A robot's carriage drives itself along a floor track by a gear on a fixed rack. Design that gear.

- Rack: module 3, 20° pressure angle, hardened. Its teeth lie between 21 and 50 mm below the gearbox shaft's shoulder.
- Shaft: 35 mm across with a 10 mm key that stands 3 mm proud. It ends 48 mm below the shoulder, with an M6 thread in its end.
- The gearbox gives 72 N m continuously and 180 at the peak. It may be set at any distance from the rack.
- The carriage needs 2 kN continuously and 5 kN at the peak, at 1 m/s. A crash into the end stop can put 8.4 kN on the teeth.
- Grinding dust reaches the mesh.
- 200 a year.

Torque and force fix the largest radius: 72 N m / 2,000 N = 36 mm, which is 24 teeth at module 3. Fewer teeth would pull harder but weaken the gear over its key. With 17 teeth only about 1 mm would remain between keyway and tooth root; with 24 there are 11.

The gear is 49 mm long, 1 mm longer than the shaft, so an end washer clamps it against the shoulder. Its first 17 mm are a plain 56 mm hub, which ends 4 mm above the rack. The other 32 carry teeth and overlap the rack by 28. At 5 kN the tooth load is 5,000 / (28 × 3) = 60 N/mm², and 100 in a crash.

That and the dust call for hard flanks: 16MnCr5, turned, broached, hobbed and case hardened, with the bore ground afterwards. The teeth are thinned by 0.2 mm for backlash.

The model, in FreeCAD:

```python
"""Track pinion. The shoulder of the gearbox's shaft is z = 0, and z points down, toward the shaft's end."""

import math
import FreeCAD as App
import Part
from FreeCAD import Vector

LEAD = 0.6  # lead-in chamfer

# The shaft of the motor and its key
SHAFT = 35
KEY = 10

# The blank: its hub, then the toothed length
HUB_D = 56
HUB_END = 17
END = 49

# The teeth
MODULE = 3
TEETH = 24
BACKLASH = 0.2
RADIUS = MODULE * TEETH / 2
TIP_D = MODULE * (TEETH + 2)


def polar(radius, angle):
    return radius * math.cos(math.radians(angle)), radius * math.sin(math.radians(angle))


def half_tooth(r):
    """Half the angle that a 20 degree involute tooth takes up at that radius."""
    pressure = math.radians(20)
    here = math.acos(min(1, RADIUS * math.cos(pressure) / r))
    at_pitch = (math.pi * MODULE / 2 - BACKLASH) / (2 * RADIUS)
    return math.degrees(at_pitch + math.tan(pressure) - pressure - math.tan(here) + here)


def gaps(start, end):
    """The gaps between the teeth; the first tooth points along +x."""
    root, past = RADIUS - 1.25 * MODULE, TIP_D / 2 + 0.15 * MODULE
    foot = max(root + 0.1, RADIUS * math.cos(math.radians(20)))
    radii = [root] + [foot + (past - foot) * f for f in (0, 0.45, 1)]
    near = [Vector(*polar(r, half_tooth(r)), start) for r in radii]
    far = [Vector(*polar(r, 360 / TEETH - half_tooth(r)), start) for r in radii]
    edges = [
        Part.LineSegment(near[0], near[1]).toShape(),
        Part.Arc(near[1], near[2], near[3]).toShape(),
        Part.LineSegment(near[3], far[3]).toShape(),
        Part.Arc(far[3], far[2], far[1]).toShape(),
        Part.LineSegment(far[1], far[0]).toShape(),
        Part.LineSegment(far[0], near[0]).toShape(),
    ]
    gap = Part.Face(Part.Wire(edges)).extrude(Vector(0, 0, end - start))
    return [gap.rotated(Vector(0, 0, 0), Vector(0, 0, 1), 360 * k / TEETH) for k in range(TEETH)]


def key_height(width):
    return min(3, 0.4 * width)


def keyway_reach(d, width):
    return d / 2 + key_height(width) + 0.3


# Corners (radius, z) of half the blank: up the outside, then down the bore
corners = [
    (HUB_D / 2 - LEAD, 0),
    (HUB_D / 2, LEAD),
    (HUB_D / 2, HUB_END),
    (TIP_D / 2 - LEAD, HUB_END),
    (TIP_D / 2, HUB_END + LEAD),
    (TIP_D / 2, END - LEAD),
    (TIP_D / 2 - LEAD, END),
    (SHAFT / 2 + LEAD, END),
    (SHAFT / 2, END - LEAD),
    (SHAFT / 2, LEAD),
    (SHAFT / 2 + LEAD, 0),
]
half = Part.Face(Part.makePolygon([Vector(r, 0, z) for r, z in corners + corners[:1]]))
pinion = half.revolve(Vector(0, 0, 0), Vector(0, 0, 1), 360)

pinion = pinion.cut(gaps(0, END))

keyway = Part.makeBox(keyway_reach(SHAFT, KEY), KEY, END, Vector(0, -KEY / 2, 0))
pinion = pinion.cut(keyway)

result = pinion.removeSplitter()
Part.show(result)
```
